This pulley turns the outermost of three concentric shafts in a robot's forearm, 400 a year. Measure z rearward from the forearm's rear wall.

- Shaft: 30 mm, ending at z = 19, with a 3 × 3 × 10 key centred at z = 7.
- A 30 × 42 mm ball bearing lies flush in the wall. Only its inner ring, up to 33.8 mm across, may be touched.
- Belt: HTD 5M, 9 mm wide, centred at z = 20.5. The motor's pulley has 32 teeth, and the ratio is 1:1. That pulley has a flange on the belt's rear side only.
- The next shaft, 20 mm, runs inside on a 20 × 32 × 7 bearing, which this pulley must hold from z = 20 to 27.
- The next shaft's own pulley begins at z = 29.

It turns at up to 3,800 rpm with about 2.2 N m at peak, and may warm by 50 K.

The pulley does two jobs: it drives one shaft and houses the bearing of the next. I turn it from 6061 bar, then mill the 32 grooves, so that bore and bearing seat share one axis.

A collar 33.8 mm across and 1 mm high meets the wall bearing's inner ring and nothing else. The hub behind it is 44 mm across, which leaves an M4 set screw 5.6 mm of thread outside the keyway at z = 7, where it bears on the key.

The toothed part runs from z = 14.5 to 27, so the 9 mm belt has room on both sides. One flange, toward the wall, is enough: the motor pulley's flange guards the other side, and the belt can be slipped on from the rear.

The seat for the 32 mm bearing is bored 0.02 mm small, and the ring is bonded into it with retaining compound. Aluminium outgrows steel by 11 × 10⁻⁶ × 32 × 50 = 0.018 mm when warm, so by the fit alone a ring of full size only just stays held. But a ring may measure 0.011 mm under size: without the compound, its 0.009 mm of grip when cold turns into 0.009 mm of play when warm. The bond is therefore made warm, before the pulley goes on its shaft. At 70 °C, 50 K above the workshop, the seat has grown by 23 × 10⁻⁶ × 32 × 50 = 0.037 mm, and a cold ring drops in. Both stay at 70 °C until the compound has cured: it fills the play that the heat opens, and cooling only squeezes it. A worn bearing is replaced together with its pulley.

CAD program (build123d, mm):

```python
"""A4 pulley."""

import math
from typing import NamedTuple
from build123d import *

X = Vector(1, 0, 0)
Z = Vector(0, 0, 1)
PITCH = {3: 0.5, 4: 0.7, 5: 0.8, 6: 1, 8: 1.25, 10: 1.5, 12: 1.75, 16: 2, 20: 2.5}


class Holes(NamedTuple):
    """Like holes. way points out of the face; kind is drill, ream or tap; sink is a counterbore (d, depth)."""
    points: list
    way: Vector
    kind: str
    d: float
    depth: float
    through: bool = False
    sink: tuple = ()
    pitch: float = 0


class Seat(NamedTuple):
    """A machined round face or bore: the middle of its floor, its diameter, how high it is cut and the cast opening in it.
    mouth: the depth of a bore that fits something, at which it has its lead-in."""
    at: tuple
    way: Vector
    d: float
    height: float
    opening: float = 0
    mouth: float = 0


class Pulley(NamedTuple):
    teeth: int
    bore: float
    key: float
    collar: float
    hub: float
    hub_length: float
    screw_at: float
    bearing: str = ""


def polar(r, angle):
    return r * math.cos(math.radians(angle)), r * math.sin(math.radians(angle))


def set_screw_hole(outside, bore, z):
    """The M4 thread on +X whose set screw bears on a hub's key."""
    return Holes([(outside / 2, 0, z)], X, "tap", 4, (outside - bore) / 2 + 1, True)


LEAD_IN = 0.5
BEARINGS = {"6000": (10, 26, 8), "6900": (10, 22, 6), "6804": (20, 32, 7), "6005": (25, 47, 12), "6806": (30, 42, 7), "6808": (40, 52, 7), "6001": (12, 28, 8)}
BEARING_SEAT = {name: outside - math.ceil(0.055 * outside) / 100 for name, (_, outside, _) in BEARINGS.items()}
BEARING_SEAT["6806"] = BEARINGS["6806"][1]  # the seat of the bearing in the forearm's wall; this pulley does not use it
KEY_PROUD = {3: 1.2, 5: 2, 8: 3}
BELT_PITCH = 5
BELT_CORD = 0.57
GROOVE_DEPTH, GROOVE_ROOT, GROOVE_TIP, GROOVE_FLARE = 2.16, 1.6, 0.5, 7  # HTD 5M pulley: two radii, and the angle of each flank
DRIVE_TEETH = 32


def tip_radius(teeth):
    return teeth * BELT_PITCH / (2 * math.pi) - BELT_CORD


A4_PULLEY = Pulley(DRIVE_TEETH, 30, 3, 33.8, 44, 13, 7, "6804")  # the bearing's outer ring is bonded in with retaining compound, cured at 70 °C
PULLEY_FLANGE = 1.5
PULLEY_WIDTH = 12.5


def cornered(points):
    """The edges of a closed outline, each as two or three points. A third number on a point is a chamfer, or a radius if negative."""
    corners = []
    for k, point in enumerate(points):
        p = Vector(*point[:2])
        size = point[2] if len(point) > 2 else 0
        a, b = ((Vector(*points[j % len(points)][:2]) - p).normalized() for j in (k - 1, k + 1))
        if size < 0:
            half = math.radians(a.get_angle(b)) / 2
            corners.append([p - a * size / math.tan(half), p - (a + b).normalized() * size * (1 / math.sin(half) - 1), p - b * size / math.tan(half)])
        else:
            corners.append([p + a * size, p + b * size] if size else [p])
    return [edge for c, after in zip(corners, corners[1:] + corners[:1]) for edge in (c, [c[-1], after[0]]) if len(edge) > 1]


def wire_of(edges):
    return Wire([Edge.make_line(*e) if len(e) == 2 else Edge.make_three_point_arc(*e) for e in edges])


def profile(points, plane=Plane.XZ):
    return plane * Face(wire_of(cornered(points)))


def facing(at, way, x=None):
    """A place whose Z points along way."""
    return Location(Plane(at, x_dir=x, z_dir=way))


def turned(points, at=(0, 0, 0), way=Z):
    return facing(at, way) * Solid.revolve(profile(points), 360, Axis.Z)


def core_size(holes):
    """Diameter and depth of what is drilled ahead of a tap or reamer."""
    if holes.kind == "tap":
        pitch = holes.pitch or PITCH[holes.d]
        return round(holes.d - pitch + 0.001, 1), holes.depth + 2 * pitch
    return (round(holes.d - (0.2 if holes.d < 13 else 0.5), 1), holes.depth + 1) if holes.kind == "ream" else (holes.d, holes.depth)


def cutters(features):
    """The rooms that seats and holes take."""
    rooms = []
    for f in features:
        r = f.d / 2
        if isinstance(f, Seat):
            wall = [(r, f.mouth - LEAD_IN), (r + LEAD_IN, f.mouth), (r + LEAD_IN, f.height + 0.1)] if f.mouth else [(r, f.height + 0.1)]
            rooms.append(turned([(0, 0), (r, 0), *wall, (0, f.height + 0.1)], f.at, f.way))
            continue
        core, deep = core_size(f)
        mouth = [(0, 1), (f.sink[0] / 2, 1), (f.sink[0] / 2, -f.sink[1]), (r, -f.sink[1])] if f.sink else [(0, 1), (r, 1)]
        ahead = {"tap": [(core / 2, -f.depth), (core / 2, -deep)], "ream": [((r + core / 2) / 2, -deep)]}.get(f.kind, [])
        end = [(0, -f.depth)] if f.through or f.kind == "bore" else [*ahead, (0, -deep - 0.3 * core)]
        rooms += [turned([*mouth, (r, -f.depth), *end], p, f.way) for p in f.points]
    return rooms


def keyway(bore, key, start, end):
    return Solid.make_box(bore / 2 + KEY_PROUD[key] + 0.2, key, end - start, Plane((0, -key / 2, start)))


def pulley_blank(p):
    tip, teeth_z = tip_radius(p.teeth), p.hub_length + PULLEY_FLANGE
    end = teeth_z + PULLEY_WIDTH
    hub = [(p.collar / 2, 1), (p.hub / 2, 1)] if p.hub > p.collar else []
    seat = BEARING_SEAT.get(p.bearing, p.bore)
    bore = [(d / 2, end - BEARINGS[p.bearing][2]) for d in (seat, p.bore)] if p.bearing else []
    return [(p.bore / 2, 0, 0.3), (p.collar / 2, 0), *hub, (p.hub / 2, p.hub_length), (round(tip + 2.5), p.hub_length), (round(tip + 2.5), teeth_z), (tip, teeth_z), (tip, end, 1), (seat / 2, end, 0.3), *bore]


def pulley_keyway(p):
    return p.bore, p.key, 0, p.hub_length + PULLEY_FLANGE + PULLEY_WIDTH


def pulley_screw(p):
    return set_screw_hole(p.hub if p.screw_at < p.hub_length else 2 * tip_radius(p.teeth), p.bore, p.screw_at)


def belt_groove(teeth):
    """The edges of the groove on +X, from outside the rim on its +Y side: tip radius, flank and root, and out again."""
    tip = tip_radius(teeth)
    middle, along, across = Vector(tip - GROOVE_DEPTH + GROOVE_ROOT, 0), Vector(*polar(1, GROOVE_FLARE)), Vector(*polar(1, 90 + GROOVE_FLARE))
    start = middle + across * (GROOVE_ROOT + GROOVE_TIP)
    centre = start + along * (math.sqrt((tip - GROOVE_TIP) ** 2 - start.dot(across) ** 2) - start.dot(along))
    crest = [centre + Vector(*polar(GROOVE_TIP, GROOVE_FLARE - a)) for a in (10, 50, 90)]
    half = [[crest[0] + Vector(*polar(0.3, 80 + GROOVE_FLARE)), crest[0]], crest, [crest[2], middle + across * GROOVE_ROOT]]
    other = [[Vector(p.X, -p.Y) for p in reversed(edge)] for edge in reversed(half)]
    return [*half, [half[2][1], middle - X * GROOVE_ROOT, other[0][0]], *other]


p = A4_PULLEY

edges = belt_groove(p.teeth)
gap = Face(wire_of([*edges, [edges[-1][-1], X * (tip_radius(p.teeth) + 1), edges[0][0]]]))
with BuildPart() as wheel:
    revolve(profile(pulley_blank(p)), Axis.Z)
    with BuildSketch(Plane.XY.offset(p.hub_length + PULLEY_FLANGE)):
        add([gap.rotate(Axis.Z, 360 * k / p.teeth) for k in range(p.teeth)])
    extrude(amount=PULLEY_WIDTH, mode=Mode.SUBTRACT)
    add([keyway(*pulley_keyway(p)), *cutters([pulley_screw(p)])], mode=Mode.SUBTRACT)

result = wheel.part
```
